This plate carries a hand-loaded module of up to 5 kg on a sliding nest, and everything that locates it. Positions are (x, y) from the plate's centre, y to the rear. Below stand two walls, 250 wide and 15 thick, centred at y ±87.5. On top go three rest pads at (0, -30) and (±50, 44), two pins with 12 mm shanks at (±64, -30), two M8 x 1 switches at (±27, -30), two blocks 70 x 40 at (±67, -65), a part sensor at (-10, -70), and four 10 mm guides at (±102, -34) and (±24, 61). Two clamp cylinders, 36 square, hang below at (±84, 40); their 10 mm rods come up through the plate and each pulls with 118 N. A cable chain 24 wide ends below at (-138, 80). There is 480 mm of width free. Ten a year, indoors.

Everything that decides where the module sits meets in this plate, so I mill it from one piece of 6061 and anodise it. The cable chain reaches out to x = -150, which sets the width at 300. The depth of 200 covers both walls with 5 mm to spare.

The thickness is 15 mm. It gives the pressed pins a full 15 mm of seat and the switches as much thread. Taking the clamps and the module as 285 N in the middle of the 160 mm between the walls, the moment is 11.4 N·m. Across the row of holes at y = -30 that is about 1.2 MPa.

Two reamed dowel holes place the pair of walls, one at each, and two more place each block. One hole of every pair has a shallow pocket for the collar of a relieved dowel. The screws to the walls are sunk from above. The clamp rods get 11 mm holes, so they never rub.

The part in build123d (millimetres):

```python
"""Nest plate."""

from build123d import *

RIGHT = (1, 0, 0)
UP = (0, 0, 1)
DOWN = (0, 0, -1)
SIDES = (-1, 1)
CUT = Mode.SUBTRACT
STANDING = (Align.CENTER, Align.CENTER, Align.MIN)
CLEARANCE = {3: 3.4, 4: 4.5, 5: 5.5, 6: 6.6, 8: 9}
COUNTERBORE = {4: (8, 4.5), 5: (10, 5.5), 6: (11, 7), 8: (14, 9)}  # diameter, depth
SHORT_CYLINDER = (20, 20, 36, 57, 22, 4, 10, 6, 6, 5, 6)  # ISO 21287
_, SHORT_STROKE, SHORT_BODY, SHORT_LENGTH, SHORT_SCREWS, _, _, SHORT_TIP, _, _, SHORT_PORT = SHORT_CYLINDER
DOWEL_D = 6
DOWEL_SINK = (10, 2.2)
SLIDE_PLATE, NEST_WALL, NEST_PLATE = (250, 190, 12), (250, 68, 15), (300, 200, 15)
WALL_Y, WALL_SCREW_X = (SLIDE_PLATE[1] - NEST_WALL[2]) / 2, 111
WALL_DOWELS = [(0, WALL_Y), (0, -WALL_Y)]
CHAIN_X = -138
CHAIN_SCREWS = [(-5, -20), (5, -20)]
CHAIN_Y = NEST_PLATE[1] / 2
CLAMP_X = 84
CLAMP_Y = 40
FINGER_REACH = 34
CLAMP_HOLE = 11
PIN_LINE = -30
PADS = [(0, PIN_LINE), *[(s * (CLAMP_X - FINGER_REACH), CLAMP_Y + 4) for s in SIDES]]
LOCATORS = [(s * 64, PIN_LINE) for s in SIDES]
LOCATOR_D = 12
PART_W = 192
PART_YS = (-44, 8)
TAIL_Y = 55
PART_GUIDE_D = 10
PART_GUIDE_PLAY = 1
GUIDE_OFF = PART_GUIDE_D / 2 + PART_GUIDE_PLAY
PART_GUIDES = [(s * x, y) for s in SIDES for x, y in ((PART_W / 2 + GUIDE_OFF, -34), (24, TAIL_Y + GUIDE_OFF))]
NEST_BLOCK = (70, 40, 70)
NEST_BLOCK_STEP = (24, 28)
NEST_BLOCKS = [(s * 67, PART_YS[0] - PART_GUIDE_PLAY - NEST_BLOCK[1] / 2) for s in SIDES]
NEST_BLOCK_SCREWS, NEST_BLOCK_DOWELS = ([(s * x, (NEST_BLOCK_STEP[0] - NEST_BLOCK[1]) / 2) for s in SIDES] for x in (10, 25))
SEAT_SENSORS = [(s * 27, PIN_LINE) for s in SIDES]
PART_SENSOR = (-10, -70)
NEST_WAY = (21, PART_SENSOR[1])  # hole for its lead


def span(size, middle=0):
    return middle - size / 2, middle + size / 2


def grid(across, along, x=0, y=0):
    return [(x + s * across / 2, y + t * along / 2) for s in SIDES for t in SIDES]


def level(points, z):
    return [(x, y, z) for x, y in points]


def aim(point, way, x_way=None):
    """A place whose z axis points along way."""
    return Plane(point, x_dir=x_way or (UP if way[2] == 0 else RIGHT), z_dir=way).location


def block(xs, ys, zs, mode=Mode.ADD, r=0, along=Axis.Z):
    """A box between three pairs of limits, its edges along one axis rounded by r."""
    box = Solid.make_box(*(abs(b - a) for a, b in (xs, ys, zs)), Plane((min(xs), min(ys), min(zs))))
    add(box.fillet(r, box.edges().filter_by(along)) if r else box, mode=mode)


def boss(d, length, way, *starts, mode=Mode.ADD):
    with Locations(*[aim(start, way) for start in starts]):
        Cylinder(d / 2, length, align=STANDING, mode=mode)


def holes(d, depth, way, mouths):
    if mouths:
        boss(d, depth, way, *mouths, mode=CUT)


def sunk_holes(m, depth, way, mouths, sunk=None):
    """Counterbored clearance holes for cap screws."""
    holes(CLEARANCE[m], depth, way, mouths)
    holes(COUNTERBORE[m][0], sunk or COUNTERBORE[m][1], way, mouths)


def dowel_holes(depth, way, mouths):
    """Reamed holes for the heads of a round and a relieved dowel, with room for the second one's collar."""
    holes(DOWEL_D, depth, way, mouths)
    holes(*DOWEL_SINK, way, mouths[1:])


def chain_screws(mouth_y):
    return [(CHAIN_X + x, mouth_y + y) for x, y in CHAIN_SCREWS]


def about(middle, points):
    return [(middle[0] + x, middle[1] + y) for x, y in points]


t = NEST_PLATE[2]
with BuildPart() as plate:
    block(span(NEST_PLATE[0]), span(NEST_PLATE[1]), (0, t), r=4)
    sunk_holes(5, t, DOWN, level(grid(2 * WALL_SCREW_X, 2 * WALL_Y), t))
    holes(CLEARANCE[6], t, UP, level(PADS, 0))
    holes(LOCATOR_D, t, UP, level(LOCATORS, 0))
    dowel_holes(t, UP, level(WALL_DOWELS, 0))
    holes(CLEARANCE[4], t, UP, level(PART_GUIDES, 0))
    holes(8, t, UP, level(SEAT_SENSORS, 0))  # M8 x 1
    holes(4, t, UP, level(chain_screws(CHAIN_Y), 0))
    holes(11, t, UP, level([NEST_WAY], 0))
    holes(CLEARANCE[4], t, UP, [(x, PART_SENSOR[1], 0) for x in span(20, PART_SENSOR[0])])
    for s in SIDES:
        holes(4, t, UP, level(grid(SHORT_SCREWS, SHORT_SCREWS, s * CLAMP_X, CLAMP_Y), 0))
        holes(CLAMP_HOLE, t, UP, [(s * CLAMP_X, CLAMP_Y, 0)])
    for middle in NEST_BLOCKS:
        holes(5, t, UP, level(about(middle, NEST_BLOCK_SCREWS), 0))
        dowel_holes(t, DOWN, level(about(middle, NEST_BLOCK_DOWELS), t))

result = plate.part
```
